- Right half of a 660 mm model aeroplane's wing. It carries 0.4 N in level flight at 8 m/s, and 2 N centred 150 mm out in a pull-up; the tip may then rise 15 mm.
- Datum: rear wall of the fuselage's wing bay, centre line, underside of the wing. x forward, y outward, z up.
- Left half: joined at y = 0.
- Bay: x 0 to 95, y to 20. Its floor rises 0.02 per mm forward and 0.07 per mm outward.
- Clamp: bears on the back over the bay; a 4.4 mm post passes through at x = 43, y = 0.
- Carbon strips, 1 × 4 × 250 mm, on edge at x = 62: one reaches y = 230, and the left half's laps it for the first 20 mm.
- Motor cradle: 11 mm wide, axis along x at y = 103, z = 12.5, from x = 7.5 to 31.5. Two 1 mm leads run from it to the centre.
- Outdoors, rough landings. 50,000 a year.

Lift sets the area. At 8 m/s the air pressure is 39 Pa, and a half tapering from 94 to 56 mm of chord has about 0.024 m², so 0.4 N needs a coefficient of 0.43. That suits a flat-bottomed section, 12.3 mm thick at the root and 7.5 mm near the tip, and its underside follows the bay's floor directly.

I steam mould it solid in EPP, which is light and springs back after knocks. The beads need a 2 mm trailing edge.

The strip does the bending work. Its stiffness is about 640,000 N·mm², which holds the tip's rise to 10 mm without help from the foam, if the 2 N act at 150 mm. Spread lift also bends the bare foam beyond the strip, so the rise must be tested. Its groove opens below; the strip lies 3 mm up at the centre and runs out to the underside at y = 230.

The motor is taller than the wing's rear, so a smooth bulge covers it with about 2 mm of foam at the thinnest place. Its pocket also opens below, as does the 2.4 mm lead groove. A ridge at the centre fills the hollow of the clamp.

The part in build123d (millimetres):

```python
"""Right wing.

The origin lies 69.6 mm below the brief's datum, and +y points to the left wing, so this half lies at negative y.
"""

import functools
import math
from bisect import bisect
from itertools import accumulate
from build123d import *

DRAFT = 1.0  # degrees, mouldings and foam pockets
STOUT_WALL = 1.2
GLUE = 0.1  # bond line between foam and plastic
FUSELAGE = [
    (-142, 10.2, 55.8, 76.2, 66, 2.6, 2.6), (-125, 14, 51.5, 79.5, 65, 2.8, 2.8), (-100, 17, 49, 82, 64, 3.0, 3.1),
    (-60, 18, 47.5, 83.5, 63, 3.2, 3.5), (-10, 19, 47, 84, 62, 3.2, 3.6), (45, 20, 47, 86, 62, 2.7, 3.6),
    (70, 20.5, 47, 85.5, 62, 2.6, 3.6), (100, 20.5, 47, 83.5, 61, 2.7, 3.6), (120, 20.5, 47, 83.5, 60.5, 2.7, 3.6),
    (140, 20.5, 47, 87, 60, 2.6, 3.6), (160, 21, 47.5, 93.5, 59.5, 2.5, 3.6), (181, 22, 48.5, 97.5, 59, 2.4, 3.4),
    (202, 22.5, 50, 95.5, 59, 2.4, 3.1), (222, 20.5, 51.5, 87, 59, 2.3, 2.7), (240, 15, 53.5, 75.5, 59, 2.2, 2.4),
    (251, 9.5, 55, 67, 59, 2.1, 2.2), (259, 5.5, 56, 62.5, 59, 2.1, 2.1)]
NOSE_ROUND = 3
BAY_LENGTH = 95
WING_ROOT, WING_PANEL_END = (0, 94.3, 0.6, 12.3), (302, 79.5, 23.6, 7.5)
WING_TIP = [WING_PANEL_END, (308, 79.2, 22.7, 7.4), (314, 78.7, 21.5, 7.3), (319, 77.8, 20.3, 7.1), (323, 76.3, 19.3, 6.8),
            (326, 74.2, 18.6, 6.3), (328, 71.8, 18.3, 5.6), (329.3, 69, 18.6, 4.7), (330, 66, 19.6, 3.6)]
WING_Z, INCIDENCE, DIHEDRAL = 69.6, 0.02, 0.07  # underside at the root; its rise a mm of chord and a mm of span (4 degrees)
TRAILING_T = 2  # foam beads fill no feather edge
CHORD_Z, CHORD_RISE = 0.9, 0.02  # chord plane above the underside at x = 0, and its rise a mm
AIRFOIL = [(1, 0), (0.93, 0.16), (0.85, 0.34), (0.75, 0.54), (0.65, 0.71), (0.55, 0.86), (0.46, 0.95), (0.38, 0.99), (0.3, 1), (0.2, 0.92),
           (0.12, 0.77), (0.06, 0.55), (0.025, 0.34), (0.007, 0.17), (0, 0)]  # share of the chord, share of the camber
NOSE_UNDER = [(0.006, 0.64), (0.025, 0.32), (0.07, 0.02), (0.15, -0.3)]  # share of the chord, share of the nose's height
BULGE_HIGH, BULGE_WIDE, BULGE_FROM = 11.7, 13.5, 0.38  # over each motor; it starts at this share of the chord
LINE_W, LINE_DEEP = 0.8, 0.5  # moulded panel lines
FLAP_LINE, FLAP_ENDS = [(13.3, 19), (35, 302)], (61, 185)
TIP_LIGHT = (58, 320.5)
SPAR_T, SPAR_HIGH, SPAR_L, SPAR_X = 1, 4, 250, 62  # a carbon strip on edge in each half
SPAR_LAP, SPAR_LIFT = 20, 3  # each runs so far past the middle, where it is glued to the other, so high above the underside
LEAD_X, LEAD_GROOVE, LEAD_FROM = 29, 2.4, 4  # groove for the motor leads under the wing
TONGUE_REAR, TONGUE_FRONT, TONGUE_HALF, TONGUE_Z = -16.5, 108, 10, 80
CLAMP_WAIST = [(18, 20), (24, 17), (31, 15.2), (40, 13.8), (50, 12), (60, 10.5), (68, 10), (76, 10.4), (83, 11.9), (88, 14), (92, 17.5), (94, 20)]  # x, half width
POSTS = (-9.5, 43, 101)
POST_D = 4.4
MOTOR_X, MOTOR_Y, MOTOR_Z = 2.5, 103, 82.1  # middle of the front face, which looks aft
MOTOR_L = 20
CRADLE_D = 11
CRADLE_LID = 29
SLOPE = math.tan(math.radians(DRAFT))
SIDES = LEFT, RIGHT = 1, -1


def section(x, half, z0, z1, mid, above, below, slope):
    """A rounded outline across x, widest at the height mid; both halves lean in from there by slope."""
    edges = []
    for high, power in ((z1 - mid, above), (z0 - mid, below)):
        lean = min(slope * abs(high), 0.6 * half)
        turns = [k * math.pi / 400 for k in range(401)]
        rise = [abs(math.sin(t)) ** (2 / power) if 0 < k < 400 else 0 for k, t in enumerate(turns)]
        fine = [Vector(x, (half - lean * r) * math.copysign(abs(math.cos(t)) ** (2 / power), math.cos(t)), mid + high * r) for t, r in zip(turns, rise)]
        run = [0, *accumulate((b - a).length for a, b in zip(fine, fine[1:]))]
        spots = [(bisect(run, s := run[-1] * k / 12) - 1, s) for k in range(1, 12)]
        points = [fine[0], *(fine[i] + (fine[i + 1] - fine[i]) * ((s - run[i]) / (run[i + 1] - run[i])) for i, s in spots), fine[-1]]
        ways = [Vector(0, -lean, way * high).normalized() * (run[-1] / 12) for way in (1, -1)]
        edges.append(Edge.make_spline(points, ways, parameters=list(range(13)), scale=False))
    return Wire(edges)


def domed(row, depth):
    """Rows that close an end over depth, from its tip inward."""
    x, half, z0, z1, mid, *full = row
    return [(x + depth * (1 - math.sqrt(1 - f * f)), half * f, mid + (z0 - mid) * f, mid + (z1 - mid) * f, mid, *full)
            for f in (0.12, 0.3, 0.5, 0.7, 0.87, 0.97, 1)]


def even(rows, count):
    """Rows at even steps, on curves that pass through the given ones without overshoot."""
    steps = [math.hypot(b[0] - a[0], max(abs(v - u) for u, v in zip(a[1:4], b[1:4]))) for a, b in zip(rows, rows[1:])]
    rates = [[(v - u) / h for u, v in zip(a, b)] for a, b, h in zip(rows, rows[1:], steps)]
    slopes = [rates[0], *([2 * p * q / (p + q) if p * q > 0 else 0 for p, q in zip(a, b)] for a, b in zip(rates, rates[1:])), rates[-1]]
    out = []
    for i in range(count):
        s, k = i * sum(steps) / (count - 1), 0
        while k < len(steps) - 1 and s > steps[k]:
            s, k = s - steps[k], k + 1
        t, h = s / steps[k], steps[k]
        out.append(tuple((1 + 2 * t) * (1 - t) ** 2 * a + t * (1 - t) ** 2 * h * p + t * t * (3 - 2 * t) * b + t * t * (t - 1) * h * q
                         for a, b, p, q in zip(rows[k], rows[k + 1], slopes[k], slopes[k + 1])))
    return out


def inset(rows, wall):
    return [(x, half - wall, z0 + wall, z1 - wall, *rest) for x, half, z0, z1, *rest in rows]


def lofted(rows):
    return Solid.make_loft([section(*row, 1.5 * SLOPE) for row in rows])


def plan(x0, x1, half, z, corner=0, y=0):
    """A level rectangle from x0 to x1 at the height z, to extrude."""
    with BuildSketch(Plane.XY.offset(z)) as sketch:
        with Locations(((x0 + x1) / 2, y)):
            if corner:
                RectangleRounded(x1 - x0, 2 * half, corner)
            else:
                Rectangle(x1 - x0, 2 * half)
    return sketch.sketch


def drafted(x0, x1, half, z0, z1, corner=0, y=0, draft=DRAFT):
    """A block that has the given plan at z0 and narrows toward z1."""
    less = abs(z1 - z0) * math.tan(math.radians(draft))
    ends = [plan(x0, x1, half, z0, corner, y), plan(x0 + less, x1 - less, half - less, z1, corner and max(corner - less, 0.2), y)]
    return Solid.make_loft([end.wire() for end in ends], ruled=True)


def pin(x, y, d, z0, z1, draft=DRAFT):
    """An upright round pin of diameter d at z0 that narrows toward z1."""
    base, high = Plane((x, y, z0), x_dir=(1, 0, 0), z_dir=(0, 0, z1 - z0)), abs(z1 - z0)
    return Solid.make_cone(d / 2, d / 2 - high * math.tan(math.radians(draft)), high, base) if draft else Solid.make_cylinder(d / 2, high, base)


@functools.cache
def fuselage_rows():
    return even(FUSELAGE[:-1] + domed(FUSELAGE[-1], -NOSE_ROUND)[::-1], 64)


@functools.cache
def skin(wall=0, x0=-1000, x1=1000):
    """The fuselage's outer shape, or what lies a wall inside it, over the sections between x0 and x1."""
    return lofted(inset([row for row in fuselage_rows() if x0 < row[0] < x1], wall))


def wing_floor(x, y):
    return WING_Z + INCIDENCE * x + DIHEDRAL * abs(y)


def over_floor(lift, x0=-20, x1=120, y0=-5, y1=340, high=40, rise=0):
    """All that lies lift or more above the left wing's underside; rise tilts that plane along the chord."""
    z = lambda x, y: WING_Z + (INCIDENCE + rise) * x + DIHEDRAL * y + lift
    return Solid.extrude(Face(Wire.make_polygon([(x, y, z(x, y)) for x, y in ((x0, y0), (x1, y0), (x1, y1), (x0, y1))])), Vector(0, 0, high))


def wing_row(y):
    return tuple(a + (b - a) * y / WING_PANEL_END[0] for a, b in zip(WING_ROOT, WING_PANEL_END))


def wing_back(y, leading, trailing, thick):
    """Points of the upper surface at y, from the trailing edge to the nose."""
    nose, points = CHORD_Z + CHORD_RISE * leading, []
    for share, camber in AIRFOIL:
        base = nose + (TRAILING_T - nose) * share
        bulge = BULGE_HIGH * (max(share - BULGE_FROM, 0) / (1 - BULGE_FROM)) ** 1.4 * math.exp(-((y - MOTOR_Y) / BULGE_WIDE) ** 2)
        x = leading - (leading - trailing) * share + 0.06 * bulge
        points.append(Vector(x, y, wing_floor(x, 0) + DIHEDRAL * y + base + (thick - base) * camber + bulge))
    return points


def wing_section(y, leading, trailing, thick):
    floor, nose = lambda x: wing_floor(x, 0) + DIHEDRAL * y, CHORD_Z + CHORD_RISE * leading
    under = [Vector(x := leading - (leading - trailing) * share, y, floor(x) + nose * part) for share, part in NOSE_UNDER]
    points, heel = wing_back(y, leading, trailing, thick) + under, Vector(trailing, y, floor(trailing) - 1)
    shape = [*AIRFOIL, *((share, (part - 1) * 0.28) for share, part in NOSE_UNDER)]
    steps = [0, *accumulate(math.hypot(b[0] - a[0], 0.11 * (b[1] - a[1])) for a, b in zip(shape, shape[1:]))]
    return Wire([Edge.make_spline(points, parameters=steps), Edge.make_line(points[-1], heel), Edge.make_line(heel, points[0])])


def beside_clamp(less, lean):
    """All that lies to the left of the clamp's waist, where the clamp is let into the wing's back; its face leans in by lean."""
    def outline(z):
        points = [Vector(x, half - less - lean * (z - TONGUE_Z), z) for x, half in CLAMP_WAIST]
        return Wire([Edge.make_spline(points), *Wire.make_polygon([points[-1], (points[-1].X, 35, z), (points[0].X, 35, z), points[0]], close=False).edges()])
    return Solid.make_loft([outline(TONGUE_Z - 10), outline(TONGUE_Z + 10)], ruled=True)


@functools.cache
def clamp_body(less):
    """The fuselage's back over the bay and both tongues, less a wall."""
    with BuildPart() as body:
        add(drafted(TONGUE_REAR + less, TONGUE_FRONT - less, TONGUE_HALF - less, TONGUE_Z - 1, 95, 0 if less else 0.5))
        add(drafted(0.1, BAY_LENGTH - 0.1, 30, 60, 95, draft=0))
        add([side := beside_clamp(less, SLOPE), side.mirror(Plane.XZ)], mode=Mode.SUBTRACT)
        add(skin(less, -30, 125), mode=Mode.INTERSECT)
    return body.part


def panel_lines():
    """The plan of the lines moulded into the upper surface, standing on the chord plane."""
    (x0, y0), (x1, y1) = FLAP_LINE
    flap = lambda y: x0 + (x1 - x0) * (y - y0) / (y1 - y0)
    strokes = [FLAP_LINE, [(0, y1), (BAY_LENGTH, y1)], *([(0, y), (flap(y), y)] for y in FLAP_ENDS),
               [TIP_LIGHT, (BAY_LENGTH, TIP_LIGHT[1])], [TIP_LIGHT, (TIP_LIGHT[0], 340)]]
    with BuildPart() as lines:
        with BuildSketch(Plane.XY.offset(WING_Z)):
            for a, b in strokes:
                with Locations(((a[0] + b[0]) / 2, (a[1] + b[1]) / 2)):
                    Rectangle(math.dist(a, b) + LINE_W - 0.1, LINE_W, rotation=math.degrees(math.atan2(b[1] - a[1], b[0] - a[0])))
        extrude(amount=50)
        add(over_floor(CHORD_Z + 0.35, rise=CHORD_RISE), mode=Mode.INTERSECT)
    return lines.part


def motor_pocket():
    """Open below and to the rear: it takes the cradle and the bend of the leads."""
    r, front = CRADLE_D / 2 + GLUE, MOTOR_X + CRADLE_LID + GLUE
    with BuildPart() as pocket:
        with BuildSketch(Plane.YZ):
            with BuildLine():
                roof = ThreePointArc((MOTOR_Y - r, MOTOR_Z), (MOTOR_Y, MOTOR_Z + r), (MOTOR_Y + r, MOTOR_Z))
                Polyline(roof @ 1, (MOTOR_Y + r + 0.15, MOTOR_Z - 9), (MOTOR_Y - r - 0.15, MOTOR_Z - 9), roof @ 0)
            make_face()
        extrude(amount=MOTOR_X + MOTOR_L + STOUT_WALL + GLUE)
        add(drafted(MOTOR_X + MOTOR_L, front + 0.1, r + 0.1, MOTOR_Z - 9, MOTOR_Z + 1.2, y=MOTOR_Y))
    return pocket.part


def under_groove(x, w, start, end):
    """A groove along the span in the wing's underside; start and end are y and the height of its roof."""
    ends = [[(x + s * (w / 2 + SLOPE * 0.7 * drop), y, top - drop) for s, drop in ((-1, 0), (1, 0), (1, 12), (-1, 12))] for y, top in (start, end)]
    return Solid.make_loft([Wire.make_polygon(corners) for corners in ends], ruled=True)


def lead_groove():
    outer = MOTOR_Y - 4
    return under_groove(LEAD_X, LEAD_GROOVE, (LEAD_FROM, wing_floor(LEAD_X, LEAD_FROM) + LEAD_GROOVE), (outer, wing_floor(LEAD_X, outer) + LEAD_GROOVE + 1.8))


def spar_place(side):
    """Origin on the strip's lower edge at the middle of the wing; at its outer end that edge lies in the underside."""
    rise = DIHEDRAL - (SPAR_LIFT - GLUE) / (SPAR_L - SPAR_LAP)
    return Pos(SPAR_X, 0, wing_floor(SPAR_X, 0) + SPAR_LIFT) * Rot(0, 0, 90 * (1 - side)) * Pos((SPAR_T + GLUE) / 2, 0, 0) * Rot(math.degrees(math.atan(rise)), 0, 0)


def spar_grooves():
    """The two lie side by side where the strips lap."""
    roofs = [[(spar_place(side) * Pos(0, y, SPAR_HIGH + GLUE / 2)).position for y in (-SPAR_LAP - 0.5, SPAR_L - SPAR_LAP + 0.8)] for side in SIDES]
    return [under_groove(inner.X, SPAR_T + 1.4 * GLUE, (inner.Y, inner.Z), (outer.Y, outer.Z)) for inner, outer in roofs]


@functools.cache
def wing_half():
    """The left half, before the spars' grooves."""
    stations = [-5.6 + (WING_PANEL_END[0] + 5.6) * k / 55 for k in range(55)]
    with BuildPart() as wing:
        add(Solid.make_loft([wing_section(*row) for row in [*map(wing_row, stations), WING_PANEL_END]]))
        add(Solid.make_loft([wing_section(*row) for row in WING_TIP]))
        lowered = wing.part.translate((-0.2, 0.013, -LINE_DEEP))
        add(panel_lines() - lowered, mode=Mode.SUBTRACT)
        add(drafted(CLAMP_WAIST[0][0] + 1, CLAMP_WAIST[-1][0] - 1, 25, TONGUE_Z - GLUE, 89) - beside_clamp(-0.15, -SLOPE), mode=Mode.SUBTRACT)  # the clamp's seat
        add(clamp_body(STOUT_WALL + 0.1) & drafted(0.15, BAY_LENGTH - 0.1, 30, WING_Z - 1.5, 95))  # centre ridge, under the clamp
        add(over_floor(0), mode=Mode.INTERSECT)
        split(bisect_by=Plane((0, 0.02, WING_Z), z_dir=(0, 1, -0.6 * SLOPE)))
        add(pin(POSTS[1], 0, POST_D + 0.8, 90, WING_Z - 1, 0.6), mode=Mode.SUBTRACT)
        add([motor_pocket(), lead_groove()], mode=Mode.SUBTRACT)
    return wing.part


def grooved(half):
    with BuildPart() as wing:
        add(half)
        for groove in spar_grooves():
            add(groove, mode=Mode.SUBTRACT)
    return wing.part


def mirrored(part):
    with BuildPart() as other:
        add(part.mirror(Plane.XZ))
    return other.part


@functools.cache
def make_right_wing():
    return grooved(mirrored(wing_half()))


result = make_right_wing()
```
